Needed: the piece that keeps a domed plastic window on the nose of an underwater camera hull. Heights are from the hull's flat front face.

- Window flange: 37 mm across, 2.5 mm thick. Above it stands a dome, 33 mm across at its foot. An O-ring under the flange must lift it by 0.1 mm and be the only thing that loads it; screw force on the plastic would craze it.
- Hull face: 49 mm across, with four M2 threads on a 20.7 mm radius, 90° apart.
- The camera's 95° cone of view starts 8.0 mm behind the face and must stay clear.
- Surrounding trim leaves 49.6 mm diameter and 9.2 mm height.
- Inside pressure of up to 0.07 MPa pushes the window out, over a 31 mm circle.
- Sea water; 8,000 a year.

The screws must clamp metal to metal and leave the window alone. So the ring bottoms on the hull, and its recess is 2.6 mm deep for a 2.5 mm flange: the 0.1 mm of float keeps the screw force off the plastic. The recess is 37.3 mm wide, and a lip with a 33.4 mm bore overlaps the flange by 1.8 mm. Inside pressure puts 0.07 x 755 mm² = 53 N on that lip, 13 N a screw.

It is turned from 6061, which holds the recess depth closely, and anodised.

Outside it is 49 mm across, like the hull's face, and 8.8 mm high. Above the lip the bore opens as a cone to 46 mm, which leaves about 107° clear. The four screw heads are sunk into that cone, seated 4.8 mm below the front edge, out of the way of knocks, with 4 mm of metal under them.

CAD program (FreeCAD, mm):

```python
"""Port ring. It is screwed down onto the cap, metal to metal; only the O-ring presses the window against its lip."""

import math
import FreeCAD as App
import Part
from FreeCAD import Vector

PORT_D = 46
DOME_D = 33
DOME_T = 2.5
DOME_FLANGE_D = 37
DOME_FLOAT = 0.1  # the flange's room between cap and ring, which keeps the screws' force off it
RING_D, RING_H, RING_SCREW_R, RING_SEAT = 49, 8.8, 20.7, 4


def polar(radius, degrees):
    return radius * math.cos(math.radians(degrees)), radius * math.sin(math.radians(degrees))


RING_SCREWS = [polar(RING_SCREW_R, 90 * k) for k in range(4)]


def turned(profile):
    """A body of revolution about z from (radius, z) corners."""
    points = [Vector(r, 0, z) for r, z in profile]
    face = Part.Face(Part.makePolygon(points + points[:1]))
    body = face.revolve(Vector(0, 0, 0), Vector(0, 0, 1), 360)
    return Part.makeSolid(body.Shells[0])


RING_STEP = DOME_FLOAT + DOME_T
RING_HOLLOW = [(DOME_FLANGE_D / 2 + 0.45, 0), (DOME_FLANGE_D / 2 + 0.15, 0.3), (DOME_FLANGE_D / 2 + 0.15, RING_STEP), (DOME_D / 2 + 0.2, RING_STEP)]
RING_CONE = [(PORT_D / 2, RING_H), (DOME_D / 2 + 0.2, RING_STEP + 1.8)]

ring = turned([(RING_D / 2, 0), (RING_D / 2, RING_H - 0.5), (RING_D / 2 - 0.5, RING_H), *RING_CONE, *RING_HOLLOW[::-1]])
for x, y in RING_SCREWS:
    ring = ring.cut(Part.makeCylinder(2.1, RING_H - RING_SEAT + 1, Vector(x, y, RING_SEAT)))
    ring = ring.cut(Part.makeCylinder(1.15, RING_H + 2, Vector(x, y, -1)))

result = ring
Part.show(result)
```
